A payload platform hangs under a drone on two pairs of posts. Each pair is drawn up against the frame's thin lower plate by two M5 bolts, and would bend that plate by itself. This part spreads the load to the upper plate as well.

Datum: the front M5 bolt, on the lower plate's top face; x runs toward the rear bolt.

- Lower plate, 1.5 mm: 5.5 mm holes at x 0 and 22, a 3.4 mm hole at x 11. The M5 bolts come from below and reach 8.5 mm above the plate.
- Upper plate: underside at z 53.5, with a 4.5 mm hole at x 36.
- Moment at the bolts: 9 N m, in the plane of x and z.
- It must not settle under the bolts; outdoor air.
- 100 a year.

Over a height of 53.5 mm, 9 N m becomes 168 N along each plate, which thin sheet carries easily. The part is therefore a foot, a leaning arm and a small head in one profile 8 mm thick, milled from a 6061 block. Metal doesn't creep under the bolts as a plastic would. At 100 a year, milling needs no tooling beyond a drilling jig.

The foot is 31 mm long and 9 high, so the M5 threads use the full 8.5 mm that the bolts offer. An M3 thread between them holds the part in place before the platform is fitted.

The arm leans back to the upper hole. Just above the foot it is 8.8 mm deep across its slope, and sees 168 N x 44.5 mm / 103 mm³ = 73 MPa; 6061-T6 yields at 240. Fillets of 3.5 mm ease both ends. The head is 8 x 8 mm, with an M4 thread 8 mm deep.

The model, in FreeCAD:

```python
"""Hard point. Turns the 9 N m at the root of a pair of posts into 170 N along each frame plate. The lower plate's top face is at z = 3.5 here"""

import math
import FreeCAD as App
import Part
from FreeCAD import Vector

PLATE_Z = 2
PLATE_T = 1.5
TOP_Z = 57
HARD_BOLT_X = (0, 22)
HARD_TOP_X = 36
HARD_T, HARD_FOOT_H, HARD_END, HARD_ARM, HARD_HEAD, HARD_FILLET = 8, 9, 4.5, (4, 15), (8, 11), 3.5
MOUNT_THREAD_DEPTH = 8
PLATE_TOP = PLATE_Z + PLATE_T


def contour(corners, y):
    """An upright wire at y through corners (x, z, radius)."""
    points = [Vector(x, y, z) for x, z, _ in corners]
    runs = []
    for k, corner in enumerate(points):
        into = (corner - points[k - 1]).normalize()
        out = (points[(k + 1) % len(points)] - corner).normalize()
        turn = into.getAngle(out)
        middle = (out - into).normalize()
        radius = corners[k][2]
        reach, bulge = radius * math.tan(turn / 2), radius / math.cos(turn / 2) - radius
        runs.append((corner - into * reach, corner + middle * bulge, corner + out * reach))
    edges = []
    for k, (start, crown, end) in enumerate(runs):
        edges.append(Part.LineSegment(runs[k - 1][2], start).toShape())
        if corners[k][2]:
            edges.append(Part.Arc(start, crown, end).toShape())
    return Part.Wire(edges)


HARD_FOOT_X = sum(HARD_BOLT_X) / 2


def pegs(at, d, z0, z1):
    """Upright cylinders, for a row of bosses or holes."""
    return [Part.makeCylinder(d / 2, z1 - z0, Vector(x, y, z0)) for x, y in at]


def hard_point_face():
    """A foot over the posts' two bolts, and an arm that leans back to the upper plate: along, up."""
    front, rear, shelf, neck = -HARD_END, HARD_BOLT_X[1] + HARD_END, PLATE_TOP + HARD_FOOT_H, TOP_Z - HARD_HEAD[1]
    head = (HARD_TOP_X - HARD_HEAD[0] / 2, HARD_TOP_X + HARD_HEAD[0] / 2)
    return Part.Face(contour([(front, PLATE_TOP, 0), (rear, PLATE_TOP, 0), (rear, shelf, 2), (HARD_ARM[1], shelf, HARD_FILLET), (head[1], neck, HARD_FILLET),
                              (head[1], TOP_Z, 0), (head[0], TOP_Z, 0), (head[0], neck + HARD_FILLET, HARD_FILLET), (HARD_ARM[0], shelf, HARD_FILLET), (front, shelf, 2)],
                             -HARD_T / 2))


point = hard_point_face().extrude(Vector(0, HARD_T, 0))
for peg in pegs([(x, 0) for x in HARD_BOLT_X], 5, PLATE_TOP, PLATE_TOP + HARD_FOOT_H + 3):
    point = point.cut(peg)
for x, d, core, face, way_in in ((HARD_FOOT_X, 3, 2.5, PLATE_TOP, 1), (HARD_TOP_X, 4, 3.3, TOP_Z, -1)):
    for size, depth in ((d, MOUNT_THREAD_DEPTH), (core, MOUNT_THREAD_DEPTH + 1.5)):
        for peg in pegs([(x, 0)], size, *sorted((face, face + way_in * depth))):
            point = point.cut(peg)

result = point
Part.show(result)
```
